Please draw the blade that joins the two arms of a log grapple's wider jaw and gets under logs lying on the ground.

The arms are 15 thick, and their inner faces are 356 mm apart. Both end in square noses, 12 high, which are the datum for length. The blade may reach up to 80 mm ahead of the noses. It must stay inside the arms' outer faces, 386 apart.

In the worst case this jaw jams alone and the edge takes 42 kN spread along its width, at 33° to the blade's plane. The blade scrapes over soil, stones and frozen bark, and thin logs have to roll up over it. 300 a year.

Across the blade's plane the worst load is 42 kN × sin 33° = 23 kN. Spread over the 356 mm between the arms it bends the blade with 23 × 356 / 8 = 1.02 kN m. Counting only the 110 mm of length that keeps its full 12 mm, the stress is about 390 MPa. That is beyond structural steel, so the blade is 450 HB wear plate, which the stones call for anyway.

Twelve thick also makes it level with the noses. An 8 mm shoulder at each side butts on a nose, so a push on the edge goes straight into the arm and not only through the weld. Behind the shoulder the plate runs back 90 mm between the arms, for a long seam on each.

The edge stands 42 mm ahead of the noses with its corners cut back. A 20° bevel on top thins it to a 4 mm land that slides under a log but isn't sharp. The blank is laser-cut and chamfered, then the bevel is milled.

CAD program (CadQuery, mm):

```python
"""Outer tip plate."""

from math import radians, tan
import cadquery as cq

OUTER_TINE_Y = 178
TIP_T = 12
TIP_FRONT = 42
TIP_CORNER = 12
TIP_SHOULDER = 8  # the blade butts on the tines' noses
TIP_SEAM = 90  # its weld along each tine
TIP_LAND, TIP_BEVEL_ANGLE = 4, 20

half = OUTER_TINE_Y
side = [(-TIP_SEAM, half), (0, half), (0, half + TIP_SHOULDER), (TIP_FRONT, half - TIP_CORNER)]

bevel = (
    cq.Workplane("XZ")
    .polyline([
        (TIP_FRONT, TIP_LAND),
        (TIP_FRONT, TIP_T),
        (TIP_FRONT - (TIP_T - TIP_LAND) / tan(radians(TIP_BEVEL_ANGLE)), TIP_T),
    ])
    .close()
    .extrude(half + TIP_SHOULDER, both=True)
)

plate = (
    cq.Workplane("XY")
    .polyline([(x, -y) for x, y in side] + side[::-1])
    .close()
    .extrude(TIP_T)
    .cut(bevel)
)

result = plate
```
